- This rod ties a fixed post to a crank, as one side of the parallelogram that keeps a palletizing robot's load level.
- Pin axes: parallel, 785 mm apart.
- Datum across the rod: the post's boss face at y = 0. The crank's boss face is at y = 36.
- Each pin carries two sealed ball bearings, 20 × 42 × 12, side by side from y = 6 to y = 30. The pin's collar is 26 mm across.
- Load: 2 kN, push or pull, and up to 12.5 kN in an emergency stop. It swings through 143° beside the post.
- Indoors, with dust and splashes.
- 300 a year.

The force is small for the length, so buckling is the first check. A bar 41 × 16 mm in cast iron has a weak-axis stiffness that buckles at π² × 100,000 × 14,000 / 785² = 22 kN, eleven times the working load and 1.8 times that of an emergency stop. Steel's extra stiffness is not needed here, and a sand casting brings bar and eyes in one piece.

The bar lies to one side of the pin line, its middle 14.5 mm off. That adds 29 N m of bending and brings the stress to about 10 MPa in work, and about 60 MPa in an emergency stop, which the iron can bear.

Each eye is 32 mm wide and leaves 2 mm to the bosses on either side. A 4 mm lip holds the bearings at one end and a circlip groove at the other. The lip's 37 mm bore clears the pin's collar. Both eyes are bored from the same side, which keeps the axes parallel and the pitch true.

The part in CadQuery (millimetres):

```python
"""Rear rod. The post's boss face, y = 0 in the brief, lies at y = 145 here."""

from math import acos, atan2, cos, hypot, pi, sin
import cadquery as cq

LINK = 785  # pin to pin
DRAFT = 1.2
LEAD = 0.5  # lead-in chamfer
EYE_L = 32
EYE_R = 29
EYE_LIP = 4
EYE_BORE = 37
ROD_T = 16
REAR_ROD_Y = 147
REAR_ROD = ((0, 0, 35), (LINK, 0, 35), (680, 156, -150), (105, 156, -150))
BALL_BEARING = (20, 42, 12)
CIRCLIP = (44.5, 1.75, 1.85)
CLIP_DEPTH = EYE_LIP + 2 * BALL_BEARING[2]  # from the eye's near face


def belt(plane, wheels):
    """The outline that runs anticlockwise round wheels (x, y, radius); a negative radius is a hollow curve."""
    normals = []
    for (ax, ay, ra), (bx, by, rb) in zip(wheels, wheels[1:] + wheels[:1]):
        dx, dy = bx - ax, by - ay
        normals.append(atan2(dy, dx) - acos((ra - rb) / hypot(dx, dy)))

    arcs = []
    for (x, y, r), before, after in zip(wheels, normals[-1:] + normals, normals):
        sweep = (after - before) % (2 * pi) - (2 * pi if r < 0 else 0)
        angles = [before + sweep * k / 2 for k in range(3)]
        arcs.append([(x + r * cos(a), y + r * sin(a)) for a in angles])

    outline = plane.moveTo(*arcs[0][0]).threePointArc(*arcs[0][1:])
    for start, middle, end in arcs[1:]:
        outline = outline.lineTo(*start).threePointArc(middle, end)
    return outline.close()


near = REAR_ROD_Y
far = near + EYE_L
middle = near + EYE_L / 2
parting = cq.Workplane("XZ", origin=(0, middle, 0))

# A body that rises from its parting with draft; its top edge is rounded.
rod = belt(parting, REAR_ROD).extrude(ROD_T / 2, taper=DRAFT).faces("<Y").edges().fillet(2.5)
eyes = (
    cq.Workplane("XZ", origin=(0, middle, 0))
    .pushPoints([(0, 0), (LINK, 0)])
    .circle(EYE_R)
    .extrude(EYE_L / 2, taper=DRAFT)
)
half = rod.union(eyes)
casting = half.union(half.mirror("XZ", (0, middle, 0)))

# Bearing seat, lip bore and circlip groove, as (radius, y)
groove_y = near + CLIP_DEPTH
seat_r = BALL_BEARING[1] / 2
seat = (
    cq.Workplane("XY")
    .polyline(
        [
            (0, near - 1),
            (EYE_BORE / 2, near - 1),
            (EYE_BORE / 2, near + EYE_LIP),
            (seat_r, near + EYE_LIP),
            (seat_r, groove_y),
            (CIRCLIP[0] / 2, groove_y),
            (CIRCLIP[0] / 2, groove_y + CIRCLIP[2]),
            (seat_r, groove_y + CIRCLIP[2]),
            (seat_r, far - LEAD),
            (seat_r + LEAD, far),
            (seat_r + LEAD, far + 1),
            (0, far + 1),
        ]
    )
    .close()
    .revolve(360, (0, 0, 0), (0, 1, 0))
)

result = casting.cut(seat).cut(seat.translate((LINK, 0, 0)))
```
